Design the fixed foot of a palletizing robot. Datum: centre of its underside, x forward, z up.

- Below: a flat steel plate, eight M24 on a 700 circle, 12° either side of each diagonal; 16 mm pins at y = ±365.
- Above: the waist reducer's carrier, 330 pilot, face at z = 222, sixteen M16 on a 270 circle screwed from below. Its case turns above z = 232. A cable tube with a 124 flange comes up the axis. An 8 mm dowel clocks the carrier, on the screws' circle at 22.5° from x. An 8 mm gauge pin comes down from the turning column at y = 250.
- Rear: a sealed room for a 180 × 96 circuit board and a 250 × 150 socket plate. A 36 mm cable loom leaves it for the cable tube, through a grommet for a 60 mm hole.
- Side, y = −306: a stop lever on a 60 mm pin at z = 96. It drops onto 80 × 60 buffers, 70 high, at x = ±95 with faces at z = 112, and 17° later onto solid metal at x = ±141 to 160.
- Front: two 150 × 100 rating plates, 58° either side of x, centred at z = 145.

Loads: 20 kN·m tilting, 9 kN·m turning; in a crash about 400 kN on that metal. Dusty, hosed down. 500 a year.

One piece has to join a foot, a reducer seat, a cable room and an end stop. Welding that from plate means many seams close to accurate faces, so at 500 a year I cast it in ductile iron in sand and mill only the seats.

A drum with walls of about 20 mm carries the load from the deck to a 29 mm thick foot, spot-faced to 26 mm under the bolts. The deck is 34 mm thick under the sixteen screws, about 26 mm inside their circle and 32 mm outside it. Its 132 mm bore leaves room for the cable tube's flange. The carrier sits 6 mm deep in its pilot, and the drum ends at z = 228, 4 mm under the turning case.

The rear room is cast on, with a 60 mm cable way into the drum. The lever's boss is tied to foot and deck and grips the pin over about 90 mm. The buffer seats and the anvils beyond them grow out of the foot. A full crash may dent an anvil, so it is inspected afterwards.

The model, in CadQuery:

```python
"""Base frame."""

import math
import cadquery as cq

STOCK = 3  # on the castings' machined faces
DRAFT = 1.5
M = {3: (0.5, 2.5, 3.4), 5: (0.8, 4.2, 5.5), 6: (1, 5, 6.6), 16: (2, 14, 17.5), 24: (3, 21, 26)}  # pitch, core, clear
FOOT_DOWEL_D = 16
LOCATOR_OVER = 0.03
GAUGE_D = 8  # a gauge pin passes through the turning column into a hole here when the waist, A1, stands at its mastering angle
GEAR_CARRIER, GEAR_FACE = 330, 118
OUT_BOLTS = (16, 135, 11.25)  # count, radius, start
MAIN_DOWEL = (8, 20)
BUFFER_PITCH = 36
TOGGLE_R, TOGGLE_Z, TOGGLE_T, TOGGLE_PLAY, TOGGLE_BOSS = 306, 96, 60, 0.5, 90
TOGGLE_CORE = (54, 5)  # the pin's hole is cored from inside, to this far behind the boss's face
TOGGLE_CRUSH = 17  # degrees from the buffer's face to the anvil
WAIST_BUFFER_H = 70
WAIST_BUFFER_X = 95
WAIST_BUFFER_Z = 42
ANVIL_X = (141, 160)
TOGGLE_GRIP = TOGGLE_T + 2 * TOGGLE_PLAY
STOP_PIN_NOSE = 60
FOOT_R, FOOT_T, DRUM_R, DRUM_TOP, BASE_WALL = 400, 26, 252, 228, 20
FOOT_BOLT_R, FOOT_BOLT_SPREAD, FOOT_SPOT = 350, 12, 58
EYE_SPOT = 40
WAIST_Z = 340  # underside of the rotating column
DECK_TOP, DECK_UNDER = WAIST_Z - GEAR_FACE, 188
BOX_REAR, BOX_FRONT, BOX_HALF, BOX_TOP, BOX_FLOOR, BOX_RIM = -520, -266, 150, 200, 18, 24  # junction box
ENTRY_X = -262
ENTRY_D = 60
RATING_AZIMUTHS, RATING_R, RATING_Z, RATING = (-58, 58), 270, 145, (150, 100)
DECK_BORE_R = 66
THIN_H = 36
HOLDER_PITCH = 56


def pos(x=0, y=0, z=0):
    return cq.Location((x, y, z))


def rot(x=0, y=0, z=0):
    """Turns about x, then the new y, then the new z."""
    origin = (0, 0, 0)
    return cq.Location(origin, (1, 0, 0), x) * cq.Location(origin, (0, 1, 0), y) * cq.Location(origin, (0, 0, 1), z)


HERE, FLIP = pos(), rot(180)
ALONG_X = rot(0, 90)


def polar(radius, angle):
    return radius * math.cos(math.radians(angle)), radius * math.sin(math.radians(angle))


def circle_of(bolts, at=HERE):
    count, radius, start = bolts
    return [at * pos(*polar(radius, start + 360 * k / count)) for k in range(count)]


def flipped(places):
    return [at * FLIP for at in places]


def lifted(places, height):
    return [at * pos(0, 0, height) for at in places]


def grid(dx, dy, at=HERE):
    return [at * pos(x, y) for x in sorted({-dx / 2, dx / 2}) for y in sorted({-dy / 2, dy / 2})]


def outline(points):
    """A face through corners (x, y) or (x, y, radius)."""
    face = cq.Face.makeFromWires(cq.Wire.makePolygon([cq.Vector(p[0], p[1]) for p in points], close=True))
    for x, y, radius in (p for p in points if len(p) > 2 and p[2]):
        corner = min(face.Vertices(), key=lambda v: (v.Center() - cq.Vector(x, y)).Length)
        face = face.fillet2D(radius, [corner])
    return face


def oblong(x0, x1, y0, y1, radius=0):
    return [(x0, y0, radius), (x1, y0, radius), (x1, y1, radius), (x0, y1, radius)]


def centred(width, height, radius=0):
    return oblong(-width / 2, width / 2, -height / 2, height / 2, radius)


def turn(points, at=HERE):
    """Revolves a profile of (radius, z) about the z of at."""
    solid = cq.Solid.revolve(outline(points), 360, cq.Vector(0, 0, 0), cq.Vector(0, 1, 0))
    return cq.Workplane(obj=solid.moved(at * rot(90)))


def disc(d, z0, z1, at=HERE):
    return turn(oblong(0, d / 2, z0, z1), at)


def prism(points, z0, z1, at=HERE):
    solid = cq.Solid.extrudeLinear(outline(points), cq.Vector(0, 0, z1 - z0))
    return cq.Workplane(obj=solid.moved(at * pos(0, 0, z0)))


def drafted(x0, x1, y0, y1, radius, z0, z1, at=HERE):
    """A block with round corners that narrows from z0 to z1."""
    lean = abs(z1 - z0) * math.tan(math.radians(DRAFT))
    wires = [outline(oblong(x0 + s, x1 - s, y0 + s, y1 - s, radius)).outerWire().moved(pos(0, 0, z)) for s, z in ((0, z0), (lean, z1))]
    return cq.Workplane(obj=cq.Solid.makeLoft(wires, True).moved(at))


def seat(d, depth, at, lead=1):
    """A bore with a lead-in."""
    return turn([(0, -depth), (d / 2, -depth), (d / 2, -lead), (d / 2 + lead, 0), (0, 0)], at)


# A hole is (at, d, depth, tap, thread, blind), at: the mouth, with z out of the metal
def tapped(places, size, thread):
    pitch, core, _ = M[size]
    return [(at, core, thread + 3 * pitch, size, thread, True) for at in places]


def tapped_through(places, size, wall):
    return [(at, M[size][1], wall, size, wall, False) for at in places]


def clear(places, size, wall):
    return [(at, M[size][2], wall, 0, 0, False) for at in places]


def reamed(places, d, wall, over=0):
    return [(at, d + over, wall, 0, 0, False) for at in places]


def reamed_blind(places, d, depth, under=0):
    return [(at, d - under, depth, 0, 0, True) for at in places]


def drills(holes):
    """The cutters of the holes; blind ones end in the drill's point."""
    cutters = []
    for at, d, depth, tap, thread, blind in holes:
        r = d / 2
        wall = [(tap / 2, 0), (tap / 2, -thread)] if tap else [(r, 0), (r, -depth)]
        if tap and blind:
            wall += [(r, -thread), (r, -depth)]
        tip = -depth - blind * r / math.tan(math.radians(59))
        cutters.append(turn([(0, 0), *wall, (0, tip)], at).val())
    return cq.Workplane().newObject(cutters)


def holder_feet(at):
    return grid(HOLDER_PITCH, 0, at)


def dowel_place(bolts, at):
    """Midway between the first two screws, with x along the radius."""
    count, radius, start = bolts
    return at * rot(0, 0, start + 180 / count) * pos(radius, 0)


def dowel_seat(size, *places):
    """It takes half of the dowel, pressed."""
    return reamed_blind(places, size[0], size[1] / 2 + 2, 0.02)


def buffer_feet(*seats):
    return [foot for at in seats for foot in grid(BUFFER_PITCH, 0, at)]


DECK = pos(0, 0, DECK_TOP)
FOOT_BOLTS = [pos(*polar(FOOT_BOLT_R, 45 + 90 * k + way * FOOT_BOLT_SPREAD)) for k in range(4) for way in (-1, 1)]
FOOT_EYES = circle_of((4, FOOT_BOLT_R, 45))  # for the M16 swivel eyebolts of the lifting tackle
FOOT_DOWELS = grid(2 * FOOT_BOLT_R + 30, 0, rot(0, 0, 90))
FOOT_DOWEL_HOLES = reamed(flipped(FOOT_DOWELS), FOOT_DOWEL_D, FOOT_T + 6, LOCATOR_OVER)
TOGGLE = pos(0, -TOGGLE_R, TOGGLE_Z) * rot(90)  # x forward, y up, z outward
TOGGLE_SEAT, TOGGLE_FLAT = TOGGLE * pos(0, 0, -TOGGLE_GRIP / 2), (-76, 76, WAIST_BUFFER_Z - TOGGLE_Z, 116)
WAIST_BUFFERS = grid(2 * WAIST_BUFFER_X, 0, pos(0, -TOGGLE_R, WAIST_BUFFER_Z))
WING_RISE = WAIST_BUFFER_Z + WAIST_BUFFER_H - TOGGLE_Z  # of a wing's face above the pivot
BASE_GAUGE = pos(0, 250, DRUM_TOP)
LID_X = (BOX_REAR + 6, BOX_FRONT - 4)
LID, LID_SIZE, LID_LAND = pos(sum(LID_X) / 2, 0, BOX_TOP), (LID_X[1] - LID_X[0], 2 * BOX_HALF - 10), 21
LID_PITCH = [size - LID_LAND for size in LID_SIZE]
LID_SCREWS = grid(*LID_PITCH, LID) + grid(LID_PITCH[0], 0, LID) + grid(0, LID_PITCH[1], LID)
PANEL = pos(BOX_REAR, 0, -STOCK) * rot(0, DRAFT) * pos(0, 0, 100) * rot(0, -90) * rot(0, 0, -90)  # x across, y up, z to the rear
PANEL_WINDOW = (200, 104)
PANEL_PITCH = (226, 128)
PANEL_SCREWS = grid(*PANEL_PITCH, PANEL) + grid(0, PANEL_PITCH[1], PANEL)
RATING_SEATS = [rot(0, 0, angle) * pos(RATING_R) * rot(0, -DRAFT) * pos(0, 0, RATING_Z) * ALONG_X * rot(0, 0, 90) for angle in RATING_AZIMUTHS]
RATING_PITCH = (RATING[0] - 20, RATING[1] - 20)
RATING_SCREWS = [screw for at in RATING_SEATS for screw in grid(*RATING_PITCH, at)]
BASE_HOLDER = pos(-334, -45, BOX_FLOOR)
ENTRY = pos(ENTRY_X, BASE_HOLDER.toTuple()[0][1], BOX_FLOOR + THIN_H)
EARTH_BOSS, EARTH_BOSS_SIZE = pos(-425, -40, BOX_FLOOR + 4), (22, 80)  # milled, and masked from the paint
EARTH_SCREWS = [EARTH_BOSS * pos(0, y) for y in (-28, 0, 28)]
BOARD_PITCH = (170, 86)
BOARD_SEAT = pos(-394, 72, BOX_FLOOR)


def buffer_pad(way):
    """The seat of one of the waist's buffers, and beyond it the anvil, on which the lever's wing lands flat."""
    (near, far), half, tilt = ANVIL_X, TOGGLE_T / 2 + 4, math.radians(TOGGLE_CRUSH)
    top = [(x, TOGGLE_Z + (WING_RISE - x * math.sin(tilt)) / math.cos(tilt)) for x in (near, far + 5)]
    side = [(way * x, z) for x, z in ((0, 0), (0, WAIST_BUFFER_Z), (near - 2, WAIST_BUFFER_Z), *top, (far + 5, 0))]
    block = drafted(*sorted((way * 48, way * far)), -half, half + 30, 6, 12, TOGGLE_Z, pos(0, -TOGGLE_R))
    return block.intersect(prism(side, 0, FOOT_R, rot(90)))


def base_skin():
    skin = turn([(0, -STOCK), (FOOT_R, -STOCK), (FOOT_R - 1, FOOT_T + STOCK, 6), (FOOT_BOLT_R - 32, FOOT_T + STOCK, 100), (DRUM_R + 11, FOOT_T + 12, 35),
                 (DRUM_R, DRUM_TOP + STOCK, 8), (0, DRUM_TOP + STOCK)])
    skin = skin.union(drafted(BOX_REAR, -180, -BOX_HALF, BOX_HALF, 16, -STOCK, BOX_TOP + STOCK))  # junction box
    for angle in RATING_AZIMUTHS:
        skin = skin.union(drafted(180, RATING_R, -86, 86, 10, 0, DRUM_TOP - 16, rot(0, 0, angle)))  # rating plate's pad
    boss_y = TOGGLE_SEAT.toTuple()[0][1] - 7
    skin = skin.union(drafted(-64, 64, boss_y, -DRUM_R + 20, 10, 0, DRUM_TOP - 20))  # stop lever's boss, tied to foot and deck
    for way in (-1, 1):
        skin = skin.union(buffer_pad(way))
    return skin.union(drafted(-16, 16, -20, 16, 8, 20 - DRUM_TOP, STOCK, BASE_GAUGE))


def base_rooms():
    bolts, under, inner = OUT_BOLTS[1], DECK_UNDER + 8, DRUM_R - BASE_WALL
    drum = turn([(0, -60), (inner + 8, -60), (inner + 12, -STOCK), (inner + 2, under, 24), (bolts + 28, under, 6), (bolts + 17, DECK_UNDER - STOCK), (bolts - 17, DECK_UNDER - STOCK),
                 (bolts - 28, under, 6), (DECK_BORE_R, under, 14), (DECK_BORE_R, DECK_TOP + STOCK), (GEAR_CARRIER / 2 - STOCK, DECK_TOP + STOCK),
                 (GEAR_CARRIER / 2 - STOCK, DRUM_TOP + STOCK), (GEAR_CARRIER / 2 - 5, DRUM_TOP + 40), (0, DRUM_TOP + 40)])
    drum = drum.cut(turn([(0, 0), (76, 0), (50, -TOGGLE_BOSS, 6), (TOGGLE_CORE[0] / 2 + 1, -TOGGLE_BOSS), (TOGGLE_CORE[0] / 2, -TOGGLE_CORE[1], 4), (0, -TOGGLE_CORE[1])], TOGGLE_SEAT))
    half = BOX_HALF - BOX_RIM
    box = (
        prism(oblong(-BOX_TOP + 28, -BOX_FLOOR, -half + 8, half - 8, 12), BOX_FRONT - 60, ENTRY_X, ALONG_X)
        .union(disc(ENTRY_D, -10, 60, ENTRY * ALONG_X))  # cable way into the drum
        .union(drafted(BOX_REAR + BOX_RIM - 2, BOX_FRONT - BOX_RIM + 2, -half - 2, half + 2, 14, BOX_FLOOR, BOX_TOP + 40))
        .union(prism(centred(*PANEL_WINDOW, 12), -40, 0, PANEL))
        .cut(prism(centred(*EARTH_BOSS_SIZE, 8), -10, STOCK, EARTH_BOSS))
        .cut(drum)
    )
    return drum, box


BASE_HOLES = [*clear(lifted(FOOT_BOLTS, FOOT_T), 24, FOOT_T), *clear(circle_of(OUT_BOLTS, DECK), 16, DECK_TOP - DECK_UNDER),
              *tapped(LID_SCREWS + PANEL_SCREWS, 6, 12), *tapped(RATING_SCREWS, 5, 9),
              *tapped_through(holder_feet(BASE_HOLDER), 6, BOX_FLOOR), *tapped(grid(*BOARD_PITCH, BOARD_SEAT), 3, 7), *tapped(EARTH_SCREWS, 6, 13),
              *tapped(buffer_feet(*WAIST_BUFFERS), 6, 14), *tapped_through(lifted(FOOT_EYES, FOOT_T), 16, FOOT_T),
              *FOOT_DOWEL_HOLES, *reamed_blind([BASE_GAUGE], GAUGE_D, 16), *dowel_seat(MAIN_DOWEL, dowel_place(OUT_BOLTS, DECK))]

drum, box = base_rooms()
base = (
    base_skin()
    .cut(drum)
    .cut(box)
    .cut(disc(-3 * BOX_REAR, -10, 0))
    .cut(disc(2 * DRUM_R + 30, DRUM_TOP, DRUM_TOP + 10))
    .cut(seat(GEAR_CARRIER, DRUM_TOP - DECK_TOP, pos(0, 0, DRUM_TOP)))
    .cut(disc(2 * OUT_BOLTS[1] + 60, DECK_UNDER - 10, DECK_UNDER))
    .cut(prism(oblong(BOX_REAR - 10, BOX_FRONT, -BOX_HALF, BOX_HALF), BOX_TOP, BOX_TOP + 10))
)
for spot, places in ((FOOT_SPOT, FOOT_BOLTS), (EYE_SPOT, FOOT_EYES)):
    for at in places:
        base = base.cut(disc(spot, FOOT_T, FOOT_T + 12, at))
base = (
    base.cut(prism(centred(*EARTH_BOSS_SIZE), 0, 8, EARTH_BOSS))
    .cut(prism(oblong(*TOGGLE_FLAT), 0, 8, TOGGLE_SEAT))
    .cut(seat(STOP_PIN_NOSE, TOGGLE_BOSS + 5, TOGGLE_SEAT))
    .cut(drills(BASE_HOLES))
)

result = base
```
